Needed: the piece that closes a diesel tank 6,890 mm long between its end plates, 2,290 mm wide and 530 mm high outside. x starts at the rear end plate, y at its centre line, z at its underside.

- The lower shell has a 5 mm floor, and a left wall at y = +1,145 that ends at z = 525. The top and right side are open.
- Flat plates close both ends. Baffles stand every 500 mm from x = 565 and must be joined to this piece from above.
- A cable well, 400 x 300 mm with 20 mm corners, passes through at (2095, 560).
- Fittings locate by 76 mm spigots, 4 mm long, at (3985, -900), (4265, -900), (3685, -720), (3885, -720), (3165, -900) and (6371, -300), and by a 165 mm spigot at (6371, 0).
- Machinery above presses on the top along four baffles, up to 30 kN each.
- Fuel-tight; 300 a year.

One folded sheet can supply both missing faces: the top and the right wall. With the lower shell it makes a box with only two long corner welds. I use 5 mm S235, laser-cut and bent once on the brake.

The top's left edge lies on the lower shell's wall at z = 525. The right wall comes down to z = 5 and stands on the floor, so each seam has an edge to rest on while it is welded.

The well's opening is 404 x 304 mm with 20 mm corners, which leaves 2 mm on each side for the weld to bridge. At the well's own 400 x 300 mm, the well would have no play and would not go through. It passes through the lower shell's floor too, so I ask that shell's designer for the same opening there. The spigot holes are 76.3 and 165.3 mm, which leaves 0.3 mm of play, and the 4 mm spigots stay within the plate's thickness. The machinery's load lands over baffles, so the top does not have to span between them. The baffles are welded through slots in the top, which the welds fill flush. Without them the baffles can't be joined from above. The slots are 8 x 50 mm, long side along y, over the middle of each 5 mm baffle, every 200 mm from y = -1,000 to y = +1,000. Over the baffle at x = 2065, which ends at the well, they stop at y = +200.

The sheet weighs about 750 kg, so a crane has to hold it at the brake.

The model, in OpenSCAD:

```openscad
// Inner tank top.

$fn = 96;

DIE_OPENING = 8;  // of the brake, in thicknesses
PUNCH_R = 4;
TUBE = 25;
BASIN_T = 5;
DECK_T = 5;
DECK_Z = 615;
INNER_X = 35;
INNER_L = 6890;
INNER_Y = 1145;
INNER_T = 5;
INNER_Z = 2 * TUBE + BASIN_T;
INNER_TOP = DECK_Z - DECK_T - TUBE;
INNER_H = INNER_TOP - INNER_Z;
WELL_AT = [2130, 560];
WELL_SIZE = [400, 300];
WELL_R = 20;
WELL_PLAY = 4;  // 2 on each side, for the weld to bridge
BOSS_D = 76;
VENT_BOSS_D = 165;
BOSS_PLAY = 0.3;
PORTS = [
    [4020, -900],  // Fill pipe
    [4300, -900],  // Fuel gauge
    [3720, -720],  // Supply tube
    [3920, -720],  // Return tube
    [3200, -900],  // Level switch
    [6406, -300],  // Normal vent
];
RELIEF_AT = [6406, 0];
BAFFLE_X = [for (k = [0 : 12]) 600 + 500 * k];
SLOT_SIZE = [8, 50];  // the baffles are welded through these
eps = 0.1;

// What air bending gives inside, to half a millimetre; thin sheet takes the radius of the punch.
function bend_radius(t) = max(PUNCH_R, round(2 * 0.16 * DIE_OPENING * t) / 2);

function on_inner(at) = [at[0] - INNER_X, at[1]];

function arc(centre, r, from, to, steps = 24) =
    [for (i = [0 : steps])
        let (a = from + (to - from) * i / steps)
        centre + r * [cos(a), sin(a)]];

// The section of the sheet across x: the top, bent down into the wall at -y.
module section() {
    r = bend_radius(INNER_T);
    centre = [-INNER_Y + INNER_T + r, INNER_H - INNER_T - r];
    polygon(concat(
        [[INNER_Y, INNER_H]],
        arc(centre, r + INNER_T, 90, 180),
        [[-INNER_Y, INNER_T], [-INNER_Y + INNER_T, INNER_T]],
        arc(centre, r, 180, 90),
        [[INNER_Y, INNER_H - INNER_T]]
    ));
}

// A rectangle with corner radius r.
module window(size, r) {
    offset(r = r) square([size[0] - 2 * r, size[1] - 2 * r], center = true);
}

difference() {
    rotate([90, 0, 90]) linear_extrude(INNER_L) section();

    translate([0, 0, INNER_H - INNER_T - eps]) linear_extrude(INNER_T + 2 * eps) {
        translate(on_inner(WELL_AT)) window([for (v = WELL_SIZE) v + WELL_PLAY], WELL_R);
        for (at = PORTS)
            translate(on_inner(at)) circle(d = BOSS_D + BOSS_PLAY);
        translate(on_inner(RELIEF_AT)) circle(d = VENT_BOSS_D + BOSS_PLAY);
        for (x = BAFFLE_X, y = [-1000 : 200 : 1000])
            if (y <= 200 || abs(x - WELL_AT[0]) > WELL_SIZE[0] / 2)  // one baffle ends at the well
                translate(on_inner([x, y])) square(SLOT_SIZE, center = true);
    }
}
```
